The shaft carries a track sprocket and takes its torque from a reducer inside the hull. Lengths run outward from the hull's outer face. The reducer's hollow output has a 25 mm keyed bore, from -9 inward to -83. Two 6205 bearings (25 mm bore) sit at 2 to 17 and 35 to 50, with a spacer between their inner rings. A lip seal for a 30 mm shaft sits at 54 to 61. The sprocket's hub has a 25 mm keyed bore and reaches from 66 to 102. Keys are 8 × 7 × 28 mm, 4 mm deep in the shaft.

Torque is 43 N m, 110 at peak, at up to 100 rpm. When a stone jams the belt at peak torque, the sprocket pulls sideways with 4 kN at 96 mm. Mud and water reach the seal. Eighty a year.

The worst section is at the outer bearing. There 4 kN acts on a 53.5 mm lever, 214 N m, which gives 140 MPa of bending in 25 mm. With 36 MPa of torsion at peak torque the combined stress is about 153 MPa. Quenched and tempered 42CrMo4 carries that with a wide margin. The shaft is turned from bar, keywayed, ground and blackened.

A 30 mm collar from 50 to 66 does three jobs: it stops the outer bearing, carries the seal's lip, and stops the hub. A circlip groove inside the inner bearing holds the stack from the other end.

The bearing seats are 25.01 mm for a light press. Both ends are 24.98 mm, so bearings, reducer and hub slide on.

The shaft ends at 101, 1 mm short of the hub, so a washer under an M8 end screw clamps the hub and not the shaft.

The model, in CadQuery:

```python
"""Drive shaft."""

import cadquery as cq

AXLE_FIT = 0.02
METAL_PRESS = 0.02
BEARINGS = {"6004": (20, 42, 12, 27), "6205": (25, 52, 15, 33.6), "6002": (15, 32, 9, 20.4)}  # all sealed both sides (2RS): bore, outside, width, inner ring
CIRCLIPS = {15: (14.3, 1, 2.2, 3.6), 16: (15.2, 1, 2.2, 3.7), 20: (19, 1.2, 2.6, 4), 25: (23.9, 1.2, 3, 4.4)}  # DIN 471: groove, thickness, back, lug
BEARING_A = 2
BEARING_B = 35
SHAFT_D, SHAFT_FROM, SHAFT_TO, SEAL_LAND = 25, -72, 101, 30
HUB_AT = 66
KEYS_AT = (-46, 84)
KEY_L = 28
KEY_W = 8
KEY_DEPTH = 4
PITCH = {3: 0.5, 4: 0.7, 5: 0.8, 6: 1, 8: 1.25, 10: 1.5, 12: 1.75}
TAP_DRILL = {3: 2.5, 4: 3.3, 5: 4.2, 6: 5, 8: 6.8, 10: 8.5, 12: 10.2}


def section(*corners, z=0):
    """Half section (radius, z) of a round piece, to revolve about Z."""
    return cq.Workplane("XZ", origin=(0, 0, z)).polyline(corners).close()


def blind_thread(z, d, depth):
    """Tapped blind hole; the core hole runs three pitches deeper and ends in the drill's point."""
    core, floor = TAP_DRILL[d] / 2, -depth - 3 * PITCH[d]
    return section(
        (0, 0), (d / 2, 0), (d / 2, -depth), (core, -depth), (core, floor), (0, floor - 0.6 * core), z=z
    ).revolve(360, (0, 0, 0), (0, 1, 0))


r, land, groove, collar = (SHAFT_D + METAL_PRESS / 2) / 2, SEAL_LAND / 2, CIRCLIPS[25][0] / 2, BEARING_B + BEARINGS["6205"][2]
slip = (SHAFT_D - AXLE_FIT) / 2
shaft = section(
    (0, SHAFT_FROM), (slip - 1, SHAFT_FROM), (slip, SHAFT_FROM + 1), (slip, BEARING_A - 1.3), (groove, BEARING_A - 1.3), (groove, BEARING_A), (r, BEARING_A),
    (r, collar), (land - 0.5, collar), (land, collar + 1), (land, HUB_AT - 1), (land - 0.5, HUB_AT), (slip, HUB_AT), (slip, SHAFT_TO - 1), (slip - 1, SHAFT_TO), (0, SHAFT_TO),
).revolve(360, (0, 0, 0), (0, 1, 0))
keyways = (
    cq.Workplane("YZ", origin=(SHAFT_D / 2 - KEY_DEPTH, 0, 0))
    .pushPoints([(0, z) for z in KEYS_AT])
    .slot2D(KEY_L, KEY_W, 90)
    .extrude(KEY_DEPTH)
)

result = shaft.cut(keyways).cut(blind_thread(SHAFT_TO, 8, 16))
```
